- Keeps a flip clock's hour flap up from about minute 50 until minute flap 59 falls, so that both change together. Otherwise it stays clear.
- Datums: the drum axle, and the minute flaps' inner edge, with sideways distances toward the hour drum.
- The hour flap's near edge is at 11 mm. The flap leans on a finger 15.5 mm ahead of the axle, and slips off it when its top edge has sunk to 15 mm above.
- Tabs on minute flaps 40 to 59 reach to 4.4 mm, along the outer 3.5 mm of flaps 15 mm long. They supply the motion.
- Mounting face at 5.4 mm: M3 thread 20.5 mm behind and 29 mm below the axle, 2 mm peg 13 mm behind at the same height.
- A ring on the minute drum, 10 mm in radius with its face at 5.4 mm, can serve as a rest.
- A minute flap weighs 1.6 mN, so the push must stay small.
- Yearly need: 50,000.

The tabs swing past with the drum, so a ramp in their path can turn that motion into a sideways push. I put ramp and lip on one leaf of phosphor bronze, pressed from 0.2 mm strip.

It has to yield easily. The stem is 4 mm wide and about 41 mm free, which gives 3 x 110,000 x 0.00267/41.5³ = 0.012 N/mm in bending, or 81 mm/N. The crest lies 20.8 mm ahead of the stem's middle and also twists it, which adds 20.8² x 41.5/(41,000 x 0.0107) = 41 mm/N and leaves 0.008 N/mm. The tabs move the crest about 4 mm, so the push reaches some 33 mN, twenty times a flap's weight. The drum carries the tabs against that. Only flap 59 must get away by itself, and the slope behind the crest drives it off as long as friction stays below tan 30° = 0.58. At rest it lies on the drum's ring with 0.2 mm of preload. The ring meets the stem about 17 mm above its root and tips it, which takes 0.2 x (3 x 41.5 - 17)/(2 x 17) = 0.63 mm of the lip's 1 mm of room, so the lip ends a little under 0.4 mm short of the hour flap.

The long ramp starts straight above the axle and crests 11.8 mm ahead. Tabs that climb it push the lip across, 1.3 mm in front of the finger's face, so it passes the flap and does not butt its edge. Past the crest the leaf slopes back at 30 degrees and pushes the last tab forward, so flap 59 is thrown and not pinched. The leaf is 8.5 mm deep there, to meet tabs that lie back.

CAD program (CadQuery, mm):

```python
"""Holdback. It rests on the ring of the minute disc. The tabs run up its long ramp and push its lip in front of the hour flap;
past the crest it presses the last of them forward, so that flap 59 is thrown and not pinched.
x runs forward, y toward the hour drum and z down. The drum axle is at x = 78, z = 32, and the minute flaps' inner edge at y = -16.5."""

from math import radians, tan
import cadquery as cq

AXLE = (78, 32)
PEG_D = 2
EAR_TOP = 57.3
STRIP = 0.2
STRIP_R = 0.8
TAB_W = 4.4
MINUTE_EDGE, HOUR_EDGE = -16.5, -5.5  # the edges of the flaps that face each other
FINGER_X = AXLE[0] + 15.5
HOLD_Y, HOLD_X, HOLD_W, HOLD_SCREW, HOLD_PEG = MINUTE_EDGE + TAB_W + 0.8, AXLE[0] - 9, 4, (57.5, 61), (65, 61)  # the holdback's stem
HOLD_TOP = AXLE[1] - 20.5
HOLD_H = 8.5
HOLD_CREST = AXLE[0] + 11.8
HOLD_EXIT = 30
HOLD_LIP = FINGER_X + 1.4  # it passes in front of the hour flap wherever the play of screw and peg leaves it


def across(y):
    """The plane at y, drawn in (x, z). Its normal is -y."""
    return cq.Workplane("XZ", origin=(0, y, 0))


def panel(u0, u1, v0, v1):
    return across(HOLD_Y).center((u0 + u1) / 2, (v0 + v1) / 2).rect(u1 - u0, v1 - v0).extrude(-STRIP)


def beside(path, d):
    """The corners of the path, moved d to its left."""
    points = [cq.Vector(x, y, 0) for x, y in path]
    steps = [(b - a).normalized() for a, b in zip(points, points[1:])]
    corners = []
    for p, a, b in zip(points, steps[:1] + steps, steps + steps[-1:]):
        m = a + b
        corners.append((p + cq.Vector(-m.y, m.x, 0) * (2 * d / m.dot(m))).toTuple()[:2])
    return corners


stem, crest, lip = HOLD_Y + STRIP / 2, MINUTE_EDGE + 0.4, HOLD_LIP
path = [(HOLD_X - HOLD_W / 2, stem), (AXLE[0], stem), (HOLD_CREST, crest), (lip, crest + (lip - HOLD_CREST) * tan(radians(HOLD_EXIT))), (lip, HOUR_EDGE - 1)]

# the bent strip: it turns right at the stem, then left at the crest and at the lip
left, right = beside(path, STRIP / 2), beside(path, -STRIP / 2)
leaf = cq.Workplane("XY", origin=(0, 0, HOLD_TOP)).polyline(left + right[::-1]).close().extrude(HOLD_H)
for r, corners in (
    (STRIP_R, [right[1], left[2], left[3]]),
    (STRIP_R + STRIP, [left[1], right[2], right[3]]),
):
    for x, y in corners:
        leaf = leaf.edges(cq.selectors.NearestToPointSelector((x, y, HOLD_TOP + HOLD_H / 2))).fillet(r)

# the stem and its ear
ear = panel(HOLD_SCREW[0] - 3.5, HOLD_X + HOLD_W / 2, EAR_TOP, HOLD_SCREW[1] + 3.5).edges("|Y").fillet(1)
leaf = leaf.union(panel(HOLD_X - HOLD_W / 2, HOLD_X + HOLD_W / 2, HOLD_TOP, HOLD_SCREW[1])).union(ear)

# holes for screw and peg
leaf = leaf.cut(across(HOLD_Y).pushPoints([HOLD_SCREW]).circle(3.1 / 2).extrude(1.2, both=True))
leaf = leaf.cut(across(HOLD_Y).pushPoints([HOLD_PEG]).circle((PEG_D + 0.1) / 2).extrude(1.2, both=True))

result = leaf
```
